The quadcopter stands on this piece alone, under the middle of a flat metal plate.

- Standing weight: 27 N with the battery on. It lands on grass, gravel and concrete.
- Four M3 bolt heads, 5.7 mm across and 1.65 mm high, project from the plate at (±31.5, ±15.25) mm from its centre. They must not touch flat ground, and a key must reach them. The same goes for four more such heads at (±45.3, ±34.9) mm.
- The plate has four slots, 4.4 mm wide, running diagonally from (±10, ±10) to (±15.25, ±15.25). A hex key passes through them, so they must stay open.
- Stay within 38 mm of the centre fore and aft, and 22 mm to each side. The plate's own side edges run 20 mm from the centre along their middle 34 mm.
- Outdoors, dry, 0 to 40 °C, in sunlight.
- 1,000 a year, fitted without tools.

A flat foot with openings is a die-cutting job, and EPDM stands sunlight and rough ground. An adhesive back fits it without tools.

The thickness follows from the bolt heads. They stand 1.65 mm proud, so a 2 mm sheet keeps them 0.35 mm off flat ground. The pad has over 2,000 mm² of contact, so 27 N gives about 0.01 MPa and hardly compresses it. More thickness would spare the heads on gravel, at the price of mass.

I make it 70 mm long and 41 mm wide, which uses most of the room for a steady stance. Along the middle of each side it reaches 0.5 mm past the plate, a quarter of its thickness, which is too little to fold. At each corner the outline steps in round the bolt head and stays 3.6 mm from its centre. That leaves 0.75 mm beside the head and makes an open notch, with no thin strip of rubber outside it to tear. The four key slots repeat those of the plate, 4.4 mm wide.

The model, in CadQuery:

```python
"""Belly pad."""

import math
import cadquery as cq

BELLY_PAD_T = 2
STACK = 30.5  # the standard square of FPV boards, M3
SMALL_STACK = 20  # the smaller standard square, M2
POST_Y = 15.25
MID_POST_X = 31.5


def fore_and_aft(corners):
    """The corners, then their mirror images behind the middle."""
    return corners + [(-x, y, r) for x, y, r in reversed(corners)]


KEY_SLOT_W = 4.4  # the key reaches the stack screws through pad and clamp plate
PAD_HALF = 20.5
PAD_NOTCH = 3.6  # half the width of the notch round a screw head
BELLY_PAD_OUTLINE = fore_and_aft([(35, POST_Y - PAD_NOTCH, 2), (MID_POST_X - PAD_NOTCH, POST_Y - PAD_NOTCH, 3.4), (MID_POST_X - PAD_NOTCH, 18.5, 1.5), (18, PAD_HALF, 20)])


def all_round(half):
    """The corners, then their mirror images on -y."""
    return half + [(x, -y, r) for x, y, r in reversed(half) if y]


def plate(half, thickness):
    """A plate that is symmetric about x, from the rounded corners of its half."""
    corners = all_round(half)
    body = cq.Workplane("XY").polyline([(x, y) for x, y, _ in corners]).close().extrude(thickness)
    for x, y, radius in corners:
        corner = cq.selectors.NearestToPointSelector((x, y, thickness / 2))
        body = body.edges("|Z").edges(corner).fillet(radius)
    return body


key_slots = (
    cq.Workplane("XY")
    .polarArray((STACK + SMALL_STACK) / 4 * math.sqrt(2), 45, 360, 4)
    .slot2D((STACK - SMALL_STACK) / 2 * math.sqrt(2) + KEY_SLOT_W, KEY_SLOT_W)
    .extrude(BELLY_PAD_T)
)

pad = plate(BELLY_PAD_OUTLINE, BELLY_PAD_T).cut(key_slots)

result = pad
```
